Visitors will see this part: the neck that joins a robot's tilting head to its body, with the head's cables hidden inside.

Datum is the middle of its foot, on a flat steel plate. M5 screws come up through the plate at 17 mm left and right, and cables through a 22 mm hole between them. The neck leaves the body by an opening of 51 x 23 mm.

The head's tilt axis runs left to right, 122 mm up and 32 forward. Its two bracket ears stand 52.4 mm apart, with a 1 mm washer inside each. A shoulder screw (8 mm shoulder, M6 thread) enters from each side and seats 18.8 mm from the middle. On each side a 3 mm stop pin sits 10.5 mm from the axis, forward and 28 degrees up.

The largest cable plug is 12.4 x 6.5 mm. A 60 N push on the head gives 14 N m at the foot. 1,000 a year.

An oval that bends forward into a cross boss would take long milling from solid, or a visible weld. I cast it in A356 by the lost-wax process and machine only the foot, the boss's cheeks and the holes.

The section is 50 x 22 mm, which leaves 0.5 mm all round in the body's opening. The boss is 28 mm in diameter and 50.4 wide, so it fills the space between the washers.

The plug measures 14 mm across its corners, so the cable bore is 16 mm. A drill can't follow the bend; one bore rises from the foot and a second, slanted at 45 degrees, meets it. In the straight part this leaves 3 mm of wall front and rear. With a section modulus near 3,000 mm³, 14 N m gives about 5 MPa. Inside the bend the slanted bore leaves only 1.3 mm. The push's moment is smaller there, but the casting must be located by its bend when that bore is drilled.

The foot is tapped M5 beside the bore. Each cheek has an 8.1 mm counterbore to seat the shoulder, an M6 thread and a 14 mm deep pin hole.

CAD program (build123d, mm):

```python
"""Neck, placed as in the robot: the middle of its foot lies at x = 0, y = 96, z = 738, and z points up."""

from functools import cache
from math import cos, radians, sin, tan
from build123d import *

DOWN = (Align.CENTER, Align.CENTER, Align.MAX)
SIDES = (1, -1)  # left, right; the robot drives toward -y
PITCH = {2: 0.4, 3: 0.5, 4: 0.7, 5: 0.8, 6: 1.0, 10: 1.5}


def slope(angle):
    return tan(radians(angle))


NECK_Y, NECK_W, NECK_T = 96, 50, 22
NECK_FOOT = 738
HEAD_TILT, HEAD_AT = 28, (0, 37.5, 897)
HEAD = Plane(HEAD_AT, (1, 0, 0), (0, -cos(radians(HEAD_TILT)), sin(radians(HEAD_TILT))))
MOUNT_AT = -20
PIVOT_DEEP, NECK_BEND, NECK_EYE_D, NECK_EYE_W = 41, 24, 28, 50.4
PIVOT = HEAD.from_local_coords((0, MOUNT_AT, -PIVOT_DEEP))
NECK_SCREW_X = 17
NECK_BORE = 16
EAR_T = 2.5
WASHER_T = 1
DISCS = 3
DISC_FITTED = 0.7
EAR_IN = NECK_EYE_W / 2 + WASHER_T
STOP_PIN_R = 10.5
STOP_PIN = (3, 16)
PIVOT_L = 12
PIVOT_SEAT = EAR_IN + EAR_T + DISCS * DISC_FITTED - PIVOT_L  # where the shoulder screw seats
NECK_FOOT_HOLE, NECK_EYE_HOLE, NECK_EYE_BORE, STOP_PIN_DEEP = (5, 14, 17), (6, 19, 21), 8.1, 14
NECK_KNEE = Vector(0, NECK_Y, PIVOT.Z - NECK_BEND + 7.5)
NECK_SLANT = Vector(0, -1, 1).normalized()
NECK_WAYS = [((0, NECK_Y, NECK_FOOT), (0, 0, -1), NECK_KNEE.Z - NECK_FOOT), (NECK_KNEE + NECK_SLANT * 48, NECK_SLANT, 48)]


def level(z):
    return Plane.XY.offset(z)


@cache
def neck_form(stock=0):
    """The neck as cast: a flat oval that rises, bends forward and ends in the pivot's eye; stock lies on the foot and the eye's cheeks."""
    with BuildPart(mode=Mode.PRIVATE) as form:
        with BuildLine(Plane.YZ) as spine:
            FilletPolyline((NECK_Y, NECK_FOOT - stock), (NECK_Y, PIVOT.Z), (PIVOT.Y, PIVOT.Z), radius=NECK_BEND)
        with BuildSketch(level(NECK_FOOT - stock)):
            with Locations((0, NECK_Y)):
                SlotOverall(NECK_W, NECK_T)
        sweep(path=spine.wire())
        with Locations(Pos(PIVOT) * Rot(0, 90, 0)):
            Cylinder(NECK_EYE_D / 2, NECK_EYE_W + 2 * stock)
    return form.part


def aimed(at, way):
    """A place whose z points along way."""
    return Plane(at, z_dir=way).location


def tapped(place, d, thread, drilled):
    """A tapped hole that goes in along -z of place, with its core hole and the drill's point."""
    core = (d - PITCH[d]) / 2
    with Locations(place):
        Cylinder(d / 2, thread, align=DOWN, mode=Mode.SUBTRACT)
        Cylinder(core, drilled, align=DOWN, mode=Mode.SUBTRACT)
        with Locations((0, 0, -drilled)):
            Cone(0, core, core / slope(59), align=DOWN, mode=Mode.SUBTRACT)


with BuildPart() as neck:
    add(neck_form())
    for at, way, depth in NECK_WAYS:  # two bores that meet carry the head's leads round the bend
        with Locations(aimed(at, way)):
            Cylinder(NECK_BORE / 2, depth, align=DOWN, mode=Mode.SUBTRACT)
            with Locations((0, 0, -depth)):
                Cone(0, NECK_BORE / 2, NECK_BORE / 2 / slope(59), align=DOWN, mode=Mode.SUBTRACT)
    for side in SIDES:
        tapped(aimed((side * NECK_SCREW_X, NECK_Y, NECK_FOOT), (0, 0, -1)), *NECK_FOOT_HOLE)
        cheek = aimed(PIVOT + (side * NECK_EYE_W / 2, 0, 0), (side, 0, 0))
        tapped(cheek, *NECK_EYE_HOLE)
        with Locations(cheek):
            Cylinder(NECK_EYE_BORE / 2, NECK_EYE_W / 2 - PIVOT_SEAT, align=DOWN, mode=Mode.SUBTRACT)
        with Locations(Pos(HEAD.z_dir * STOP_PIN_R) * cheek):
            Cylinder(STOP_PIN[0] / 2, STOP_PIN_DEEP, align=DOWN, mode=Mode.SUBTRACT)

result = neck.part
```
